Inside the dry box of a pool robot, each of two gear motors lies in an open cradle and has to be held down and kept from sliding back, while the controller board above needs support at the same place; that makes 100,000 clamps a year. From the gearbox's axis, in the plane of the cradle's two screw bosses, those bosses (2.9 mm screws) stand 24.8 mm to each side with their tops 3.8 mm below the axis; the gearbox is 37 mm across, its face lies 9 mm in front and its shoulder, down to 34.5 mm, 15 mm behind. The board's underside is 24.2 mm above the axis, with holes 12 mm behind and 24.8 to each side, and a rubber pad of 16 x 14 x 3 mm presses the gearbox with about 100 N.

A saddle over the gearbox does all three jobs. Its arch is 2.2 mm thick and clears the gearbox by 0.3 mm, so only the rubber pad touches. A pocket in the crown squeezes the pad by 0.7 mm. The pad's middle lies 5 mm behind the screws, so the foot also pries on the front edge of their 6 mm bosses, 3 mm ahead of the screws. Together they then hold up to 100 x (5 + 3) / 3 = 267 N, or some 130 N each, which is still light for a 2.9 mm screw in plastic. The pad takes up the tolerances of motor and cradle.

At the rear the bore steps in by 1 mm. That lip overlaps the gearbox's shoulder by 0.7 mm and stops the motor from sliding back.

Two hollow posts rise from the 2.8 mm foot to the board. The pocket's roof ends 1.4 mm below the board, so the posts alone carry it.

ABS is enough in a dry box. Arch, pocket, posts and holes all draw vertically, so a two-plate mould makes it, and the same piece, turned round, serves both sides.

The part in CadQuery (millimetres):

```python
"""Motor clamp. A saddle whose pad presses the gearbox into its cradle, with a lip behind its shoulder and two posts for the board. The origin is on the gearbox's axis."""

import math
import cadquery as cq

WALL = 2.8
DRAFT = 0.7
WHEEL_R = 55
PINION_T = 18
WHEEL_T = 54
MOTOR_ANGLE = 75
MOTOR_FACE = 82
GEARBOX_R = 18.5
GEARBOX_L = 24
CLAMP_X, CLAMP_SPAN, CLAMP_Z, POST_X = 73, 24.8, 86, 61
MOTOR_PAD, MOTOR_SQUEEZE = (16, 14, 3), 0.7  # each motor is pressed into its seat by a rubber pad, with some 100 N
BOARD_Z = 114
PILOT, CLEAR, BOSS = 2.3, 3.2, 6  # thread-forming screws


def tan(degrees):
    return math.tan(math.radians(degrees))


MOTOR_Z = WHEEL_R + (PINION_T + WHEEL_T) / 2 * math.sin(math.radians(MOTOR_ANGLE))

CLAMP_FOOT, CLAMP_LIP, CLAMP_BORE = CLAMP_Z - MOTOR_Z, MOTOR_FACE - GEARBOX_L - CLAMP_X - 0.4, GEARBOX_R + 0.3
CLAMP_PAD = (-5, GEARBOX_R + MOTOR_PAD[2] - MOTOR_SQUEEZE)


def boss(at, tip, root):
    """A hollow screw boss that widens from its tip to its root."""
    high, place, down = tip - root, cq.Vector(*at, tip), cq.Vector(0, 0, -1)
    pin = cq.Solid.makeCone(BOSS / 2, BOSS / 2 + high * tan(DRAFT), high, place, down)
    pilot = cq.Solid.makeCone(PILOT / 2, PILOT / 2 - high * tan(0.6), high, place, down)
    return cq.Workplane(obj=pin).cut(cq.Workplane(obj=pilot))


def saddle(r, x):
    """An arch on two short legs, across the gearbox."""
    return (
        cq.Workplane("YZ", origin=(x, 0, 0))
        .moveTo(r, 0)
        .threePointArc((0, r), (-r, 0))
        .lineTo(-r - 0.1, CLAMP_FOOT - 1)
        .lineTo(r + 0.1, CLAMP_FOOT - 1)
        .close()
    )


def clamp_bore():
    sections = [(1, -40), (1, CLAMP_LIP - 0.4), (0, CLAMP_LIP), (0, 30)]
    return cq.Workplane(obj=cq.Solid.makeLoft([saddle(CLAMP_BORE - step, x).val() for step, x in sections], True))


def pad_pocket(depth=0):
    (x, top), (long, wide, _) = CLAMP_PAD, MOTOR_PAD
    high = top + depth - 15
    grow = depth + 0.3 + high * tan(1)
    return cq.Workplane("XY", origin=(x, 0, 15)).rect(long + 2 * grow, wide + 2 * grow).extrude(high, taper=1)


foot, post, lip = CLAMP_FOOT, POST_X - CLAMP_X, CLAMP_LIP
back, front = lip - 2.2, 6
base = cq.Workplane("XY", origin=((back + front) / 2, 0, foot))

arch = saddle(CLAMP_BORE + 2.2, -30).extrude(60).intersect(
    base.rect(front - back, 60).extrude(25 - foot, taper=DRAFT)
)
flange = (
    cq.Workplane("XY", origin=((back + front) / 2, 0, foot))
    .placeSketch(cq.Sketch().rect(front - back, 2 * (CLAMP_SPAN + 4)).vertices().fillet(2))
    .extrude(WALL, taper=DRAFT)
)
clamp = arch.union(flange).union(pad_pocket(2)).cut(clamp_bore()).cut(pad_pocket())

for s in (1, -1):
    clamp = clamp.union(boss((post, s * CLAMP_SPAN), BOARD_Z - MOTOR_Z, foot + WALL))

clamp = clamp.cut(
    cq.Workplane("XY", origin=(0, 0, foot))
    .pushPoints([(0, CLAMP_SPAN), (0, -CLAMP_SPAN)])
    .circle(CLEAR / 2)
    .extrude(-foot)
)

result = clamp
```
